A small camera drone has a deck over its electronics. This cover closes the top from the nose seam to the tail. Origin on the ground midway between the rotors, nose toward −y, z up, in mm.

- Sits on the deck's edge, (y, z): (−41.5, 55.3), (−36, 62.5), (−17, 68.7), (0, 70.7), (18, 71.2), (42, 70.9). Deck half width: 15.5 at the nose, 16.4 in the middle, 14 at y 50.
- The deck has 1.6 mm holes at x 0, y −1 and 27, in 3.6 mm recesses with floors at z 70.0 and 70.3. It is 1.2 thick there and open from below.
- Meets the nose cover at z 55.3 and the tail door's arched top, which ends at y 52.
- Front propellers sweep down to z 76 ahead of y −26.
- The rotor hubs stand higher, so the load is a hand's grip, about 20 N.
- No fixings visible from outside.
- 50,000 a year.

The outside has to stay clean and the deck's holes open from below, so the screws come up from inside. I mould the cover in ABS as one arched shell, 1.1 mm thick on its cheeks, drawn upward off its rim. It is about 98 mm long and rises 4.9 mm above the deck at mid-length. Ahead of y −26 it stays well under the propellers. A raised stripe runs along the crown.

Two bosses, 3.4 mm across at the tip, stand in the deck's 3.6 mm recesses and so locate the cover as well as hold it. A 1.4 × 5 screw through 1.2 mm of deck leaves 3.8 mm of thread. The pilot is 4.35 mm deep, which still leaves about 1.2 mm of skin above it, so nothing breaks through the crown. The tail edge is trimmed to an arch that follows the door.

The part in CadQuery (millimetres):

```python
"""Canopy."""

import math
import cadquery as cq

WALL, DRAFT = 1.0, 0.75
SMALL_PILOT = 0.55
SMALL_BOSS = 1.7
PILOT_DEPTH = 4.7
SEAM_Z = 55.3
DECK_Z = 70.8
TAIL_Y, TAIL_Z, TAIL_SLOPE, TAIL_BULGE = 27.3, 26, 0.49, 3
CANOPY = [(-41.5, SEAM_Z, -46.2, SEAM_Z, 15.6), (-39.7, 59.4, -43.9, 61.2, 15.7), (-36, 62.5, -39, 65.9, 15.8), (-29, 65.5, -30.8, 69.9, 16), (-17, 68.7, -17.9, 73.5, 16.2),
          (0, 70.7, -0.3, 75.6, 16.5), (18, 71.2, 18, 76.2, 16.5), (32, 71.1, 32, 75.6, 16.1), (42, 70.9, 42, 74.5, 15.2), (48, DECK_Z, 47.9, 73.5, 14.2), (54, DECK_Z, 54, 72.3, 13.1)]
NOSE = [CANOPY[0], (-41, 48, -45.6, 47.6, 15.7), (-38.8, 40, -43.3, 38.8, 15.8), (-33.7, 31.5, -38, 29.8, 15.9), (-28, 24.5, -32.4, 22.8, 16), (-24.2, 20.5, -28.7, 18.8, 16.1)]
STRIPE_HALF, STRIPE_H, HOOD_WALL, RIM_BAND, RIM_LEDGE = 6.8, 0.6, 1.1, 0.24, 1
CANOPY_SCREWS = [(-1, 70), (27, 70.3)]  # y, and z of the seat in the deck


def tan(degrees):
    return math.tan(math.radians(degrees))


def peg(r, tip, root, at=(0, 0), draft=DRAFT):
    """A boss or core pin along z: radius r at its tip, widening to its root."""
    h = abs(root - tip)
    return cq.Solid.makeCone(r, r + h * tan(draft), h, cq.Vector(*at, tip), cq.Vector(0, 0, root - tip))


def even(rows, count, by):
    """Rows at even steps (measured in the columns by), on curves that pass through the given ones and never overshoot."""
    steps = [math.dist(a[by], b[by]) for a, b in zip(rows, rows[1:])]
    rates = [[(v - u) / h for u, v in zip(a, b)] for a, b, h in zip(rows, rows[1:], steps)]
    slopes = [rates[0], *([2 * p * q / (p + q) if p * q > 0 else 0 for p, q in zip(a, b)] for a, b in zip(rates, rates[1:])), rates[-1]]
    out = []
    for i in range(count):
        s, k = i * sum(steps) / (count - 1), 0
        while k < len(steps) - 1 and s > steps[k]:
            s, k = s - steps[k], k + 1
        t, h = s / steps[k], steps[k]
        out.append([(1 + 2 * t) * (1 - t) ** 2 * a + t * (1 - t) ** 2 * h * p + t * t * (3 - 2 * t) * b + t * t * (t - 1) * h * q for a, b, p, q in zip(rows[k], rows[k + 1], slopes[k], slopes[k + 1])])
    return out


def tail_y(z):
    return TAIL_Y + TAIL_SLOPE * (z - TAIL_Z)


def side_prism(reach=20):
    """The fuselage from the side, out to the rims that canopy, nose cover and tail door lie on."""
    top, nose = ([row[:2] for row in rows] for rows in (CANOPY, NOSE))
    top[-2:] = [(tail_y(DECK_Z) - WALL, DECK_Z)]
    low = (tail_y(nose[-1][1]) - WALL, nose[-1][1])
    return (
        cq.Workplane("YZ")
        .spline(top)
        .lineTo(*low)
        .lineTo(*nose[-1])
        .spline(nose[::-1])
        .close()
        .extrude(reach, both=True)
    )


def hood_section(row, wall, shift=0):
    """An arch over the fuselage, with a band along each rim and a raised stripe along its crown; with a wall, its plain inside."""
    y, z, crown_y, crown_z, half = row
    h = math.hypot(crown_y - y, crown_z - z)
    plane = cq.Plane(origin=(0, y, z), xDir=(1, 0, 0), normal=(0, z - crown_z, crown_y - y))
    shoulder, band = h - 0.25 - STRIPE_H, RIM_BAND * h
    if wall:
        side = [(half + 0.2 - wall, -1.8), (half - RIM_LEDGE - 0.55, band - wall * 0.9)]
    else:
        side = [(half + 0.2, -1.5), (half - 0.1, band - 0.25), (half - RIM_LEDGE, band)]
    (x0, up0), up1 = side[-1], shoulder - wall
    cheek_x, cheek_up = x0 * 0.62 + STRIPE_HALF * 0.38, up0 * 0.42 + up1 * 0.58
    step = (STRIPE_HALF, up1) if wall else (STRIPE_HALF - 0.5, h - 0.25)

    arch = (
        cq.Workplane(plane)
        .workplane(offset=shift)
        .polyline(side)
        .threePointArc((cheek_x, cheek_up), (STRIPE_HALF, up1))
    )
    if not wall:
        arch = arch.lineTo(*step)
    arch = arch.threePointArc((0, h - wall * 1.15), (-step[0], step[1]))
    if not wall:
        arch = arch.lineTo(-STRIPE_HALF, up1)
    return (
        arch.threePointArc((-cheek_x, cheek_up), (-x0, up0))
        .polyline([(-x, up) for x, up in reversed(side)])
        .close()
        .val()
    )


def hood(wall=0):
    rows = even(CANOPY[:-1] if wall else CANOPY, 22, slice(2, 4))
    sections = [hood_section(row, wall) for row in rows]
    if wall:
        sections[0] = hood_section(rows[0], wall, 0.3)
    return cq.Workplane(obj=cq.Solid.makeLoft(sections))


def canopy_skin():
    """The hood, with its tail trimmed to the arch of the door."""
    end, radius = tail_y(DECK_Z) + TAIL_BULGE, 48
    trim = (
        cq.Workplane("XY")
        .box(40, 12, 12)
        .translate((0, end, DECK_Z + 2))
        .cut(peg(radius - 0.9, DECK_Z + 9, DECK_Z - 5, (0, end - radius), 6))
    )
    return hood().cut(trim)


def tail_door(reach=20):
    """The door, which the canopy lies on behind the fuselage."""
    return cq.Workplane("XY").box(2 * reach, 90 - TAIL_Y, DECK_Z, centered=(True, False, False)).translate((0, TAIL_Y, 0))


canopy = canopy_skin().cut(hood(HOOD_WALL)).cut(side_prism()).cut(tail_door())

for y, z in CANOPY_SCREWS:
    canopy = canopy.union(peg(SMALL_BOSS, z, z + 5.1, (0, y)))

for y, z in CANOPY_SCREWS:
    pilot = cq.Workplane("XY", origin=(0, y, z - 1)).circle(SMALL_PILOT).extrude(PILOT_DEPTH - 0.35 + 1)
    canopy = canopy.cut(pilot)

result = canopy
```
